This spring keeps a pawl pressed into the teeth of a drill chuck's body. It rides in the rotating sleeve. Radii are from the chuck's axis, angles from the spring's own pin.

- Pin: 2 mm diameter at 15.25 mm radius, across a slot 5.5 mm wide. The spring must stay on it without other fastening.
- Pawl: its outer corner is at 14.6 mm radius, 35° away. It needs about 1 N inward when seated and no more than 3 N when lifted by 12.5°.
- Lock ring: a smooth plastic bore of about 18 mm radius surrounds the slot and may take the reaction. It turns 30° and slides on along the axis over the fitted spring.
- Life: the pawl clicks over many teeth each time the chuck is tightened.
- Masonry dust, light oil.
- 20,000 a year.

The spring has to fix itself on a pin and push between two faces, so I make it a hairpin whose eye closes round the pin. The long leg, 11.5 mm straight, presses on the pawl about 9 mm from the eye. The short one ends in a turned foot that slides on the ring's bore without digging in.

It is spring steel strip, 5 x 0.2 mm, sheared and bent in a multi-slide tool. The width nearly fills the slot, so the spring cannot tip. Bends have a 1 mm inner radius, five thicknesses, which hard strip can take.

The preload comes from bending the waist 14° further than it sits. Bending the eye further would loosen or pinch it on the pin.

I expect about 1 N seated and 2 N lifted, to be measured. The strip bends hardest at the far side of the eye, about 11 mm from the pawl's corner when the pawl is lifted. At 2 N, the stress there is 6 x 22 / (5 x 0.2²) = 660 MPa, moderate for hard strip that flexes often.

The model, in build123d:

```python
"""Pawl spring, as it sits on the seated pawl.

The origin is on the axis of its pin, 15.25 mm from the chuck's axis, at one edge of the strip; z runs along the pin.
"""

from math import cos, radians, sin, tan
from build123d import *

PIN_D = 2
HAIRPIN_T = 0.2
HAIRPIN_W = 5
HAIRPIN_R = (PIN_D + HAIRPIN_T) / 2
HAIRPIN_HEADING = 77.7
HAIRPIN_RUNS = [(11.5, -110), (0.25, -120), (0.25, 105), (2.22, -75), (0.8, 0)]  # straight, then bend: leg, eye, waist, leg, foot


def polar(r, angle):
    return r * cos(radians(angle)), r * sin(radians(angle))


def hairpin_corners():
    """Centre line of the pawl spring, whose eye closes round its pin; x points away from the chuck's axis."""
    (leg, bend), (flat, _) = HAIRPIN_RUNS[:2]
    heading, before = HAIRPIN_HEADING, 0
    corners = [Vector(polar(HAIRPIN_R, heading + 90)) - Vector(polar(flat, heading + bend)) - Vector(polar(leg, heading))]
    for straight, angle in HAIRPIN_RUNS:
        setback = HAIRPIN_R * tan(radians(abs(angle) / 2))
        corners.append(corners[-1] + Vector(polar(before + straight + setback, heading)))
        heading, before = heading + angle, setback
    return corners


corners = hairpin_corners()
width = HAIRPIN_W
thickness = HAIRPIN_T

with BuildPart() as strip:
    with BuildLine() as line:
        FilletPolyline(*corners, radius=(PIN_D + thickness) / 2)
    path = Wire(line.edges())
    with BuildSketch(Plane(path @ 0, x_dir=(0, 0, 1), z_dir=path % 0)):
        Rectangle(width, thickness, align=(Align.MIN, Align.CENTER))
    sweep(path=path)

result = strip.part
```
